Job: hold one end of a loaded barbell on a gym bench, so that it cannot roll out. The bar is 28 to 30 mm thick and puts 1,500 N on each rest.

Your part is carried by a vertical steel strip, 45 wide. Take the point on the strip where your bearing face starts as the datum. A plastic pad 8 thick covers the strip from 31 to 151 above it, and the bar leans on that pad. The pad of the rest below ends 42 under the datum; the next rest starts 193 above.

On your bearing face lies a nylon insert, 47 long, 40 wide and 8 thick. It is held by two M8 screws that sit 26 apart along it and 16 across, and reach 8 into your part.

The safety standard wants a guard 20 to 40 above the underside of a 30 mm bar. Lifters will bump into the front end. We need 4,800 a year.

Gravity can do the holding if the ledge rises toward the lifter. At 25 degrees the bar rolls back against the pad and sits 23 out from the strip. Over a reach of 84 that slope alone puts the tip 16 above the bar's underside, which is too low. A 6 mm step in front of the insert brings it to 22 and shields the insert's front edge, all but the top 2.6.

The rest is one solid piece of mild steel, 45 thick, so a single flame-cut outline gives ledge, step and underside. The root is 28 high. The bar presses square to the ledge with 1,500 / cos 25 = 1,655 N, in a line 42 mm from the middle of the root: 1,655 N x 42 mm on 45 x 28 is only 12 MPa, and the root stays 14 clear of the pad below. The underside climbs at 39 degrees to save weight.

The nose is milled to a radius of 20 in plan, and only then are its edges rounded to 3, for people's sake. In the other order the radius would cut into the rounding and leave the edges of both curved corners sharp, above and below; only the middle 5 of the nose would stay fully round. So the rounding runs round both corners, back to the step above and along the underside below, where it ends 2 short of the strip and leaves the root whole. Two M8 holes are tapped square to the ledge. The rest is welded to the strip and powder coated with the threads masked.

CAD program (FreeCAD, mm):

```python
"""Bar rest."""

from math import radians, tan

import FreeCAD as App
import Part
from FreeCAD import Vector

STRIP_WIDTH = 45
REST_REACH, REST_ROOT, REST_HEEL, REST_RISE, REST_UNDER, REST_NOSE = 84, 28, 7, 25, 39, 3
REST_LEDGE, REST_STEP, REST_CORNER = 61, 6, 20  # the tip stands 22 over the underside of a 30 mm bar; ISO 20957-4 asks 20 to 40
INSERT_STAGGER = 8
SHORT_SCREWS = 26
SHORT_OUT = 42


def tand(angle):
    return tan(radians(angle))


def staggered(spacing):
    """The two screws of an insert, on a diagonal."""
    return (INSERT_STAGGER, -spacing / 2), (-INSERT_STAGGER, spacing / 2)


LEDGE = (
    App.Placement(Vector(0, 0, 0), App.Rotation(Vector(1, 0, 0), -REST_RISE))
    * App.Placement(Vector(0, -SHORT_OUT, 0), App.Rotation())
)


def side_face(points, origin):
    """A face across the strip, from (y, z) points relative to the origin."""
    corners = [origin + Vector(0, y, z) for y, z in points]
    return Part.Face(Part.makePolygon(corners + corners[:1]))


def rest_side():
    """A wedge that rises toward the lifter and steps up in front of the insert; its origin is the root of the ledge."""
    rise = tand(REST_RISE)
    return side_face([
        (0, 0), (-REST_LEDGE, REST_LEDGE * rise), (-REST_LEDGE, REST_LEDGE * rise + REST_STEP), (-REST_REACH, REST_REACH * rise + REST_STEP),
        (-REST_REACH, (REST_REACH - REST_HEEL) * tand(REST_UNDER) - REST_ROOT), (-REST_HEEL, -REST_ROOT), (0, -REST_ROOT),
    ], Vector(-STRIP_WIDTH / 2, 0, 0))


across = Vector(STRIP_WIDTH, 0, 0)

outline = Part.makeBox(
    STRIP_WIDTH, 2 * REST_REACH, 2 * REST_REACH,
    Vector(-STRIP_WIDTH / 2, -REST_REACH, -REST_REACH),
)
uprights = [e for e in outline.Edges if abs(e.tangentAt(e.FirstParameter).z) > 0.99]
outline = outline.makeFillet(REST_CORNER, uprights)

screws = [
    Part.makeCylinder(  # M8
        4, 2 * REST_REACH,
        LEDGE.multVec(Vector(x, y, -REST_REACH)),
        LEDGE.Rotation.multVec(Vector(0, 0, 1)),
    )
    for x, y in staggered(SHORT_SCREWS)
]

# the straight edges across the nose; their fillet runs on round both corners
nose = App.BoundBox(
    -1, -REST_REACH - 1, REST_LEDGE * tand(REST_RISE) + REST_STEP / 2,
    1, -REST_REACH + 1, REST_REACH,
)

# the top edge of the step is rounded by a cut, which crosses the rounded sides cleanly; its origin is the centre of the rounding
step_axis = Vector(
    -STRIP_WIDTH / 2,
    -REST_LEDGE - REST_NOSE,
    REST_LEDGE * tand(REST_RISE) + REST_STEP - REST_NOSE * tand((90 - REST_RISE) / 2),
)
step_waste = side_face(
    [(0, 0), (2 * REST_NOSE, 0), (2 * REST_NOSE, 2 * REST_NOSE), (2 * REST_NOSE * tand(REST_RISE), 2 * REST_NOSE)],
    step_axis,
).extrude(across)
step_waste = step_waste.cut(Part.makeCylinder(REST_NOSE, STRIP_WIDTH, step_axis, Vector(1, 0, 0)))

rest = rest_side().extrude(across)
rest = rest.common(outline).removeSplitter()  # before the fillet, so that the corners are rounded too
rest = rest.makeFillet(REST_NOSE, [e for e in rest.Edges if nose.isInside(e.CenterOfMass)])
rest = rest.cut(step_waste)
for screw in screws:
    rest = rest.cut(screw)

result = rest
Part.show(result)
```
